- Winds the rope of a patient hoist.
- Rope: 5 mm steel, 6 mm over its coating, with a swaged ferrule at the end. Load 1,350 N, stroke 800 mm, two turns always left on.
- Winch shaft: 25 mm, standing 65 mm out of the gearbox, with a key 8 × 7 × 50. Rated torque 80 N m.
- A shelf lies 70 mm above the shaft's axis.
- The rope must lie in one layer.
- Indoors, used several times a day; 60 needed a year.

Torque limits the size: 80 N m / 1,350 N allows a rope radius of 59 mm at most. I take 44 mm, which needs 59 N m and leaves a quarter in hand. The rope bends round 17.6 times its steel diameter, tighter than I'd like for a long life, so it needs regular renewal.

One turn takes 276 mm. The stroke needs three turns, and two more stay on: about 30 mm of the 50 between the flanges. The flanges stand 7 mm above the rope.

The drum is turned from 6061 bar and anodised. The keyway is broached right through. Two M10 set screws press on the key from the core and stop the drum sliding off. Working torque loads the keyway's side to 59 / 0.0125 = 4.7 kN, about 52 MPa: the key's round ends and the two screw holes, which are wider than the keyway, leave 30 of its 50 mm to bear, 3 mm high. The rope's end passes through a 7 mm hole in one flange, and its ferrule holds behind it.

CAD program (CadQuery, mm):

```python
"""Winch drum."""

import cadquery as cq

ROPE_D = 6
DRUM_R = 44
DRUM_W = 60

core = DRUM_R - ROPE_D / 2
drum = (
    cq.Workplane("XZ")
    .polyline([
        (12.5, 0), (54, 0), (54, 5), (core, 5),
        (core, DRUM_W - 5), (54, DRUM_W - 5), (54, DRUM_W), (12.5, DRUM_W),
    ])
    .close()
    .revolve(360, (0, 0, 0), (0, 1, 0))
)
drum = drum.cut(
    cq.Workplane("YZ", origin=(9, 0, 0))
    .pushPoints([(0, z) for z in (18, 42)])
    .circle(10 / 2)
    .extrude(core - 9)
)
drum = drum.cut(cq.Workplane("XY").box(15.8, 8, DRUM_W, centered=(False, True, False)))  # keyway DIN 6885, 8 x 7
drum = drum.cut(
    cq.Workplane("XY", origin=(0, core + 4.5, DRUM_W)).circle(7 / 2).extrude(-5)
)  # the rope's end has a swaged ferrule behind the flange, and two dead turns

result = drum
```
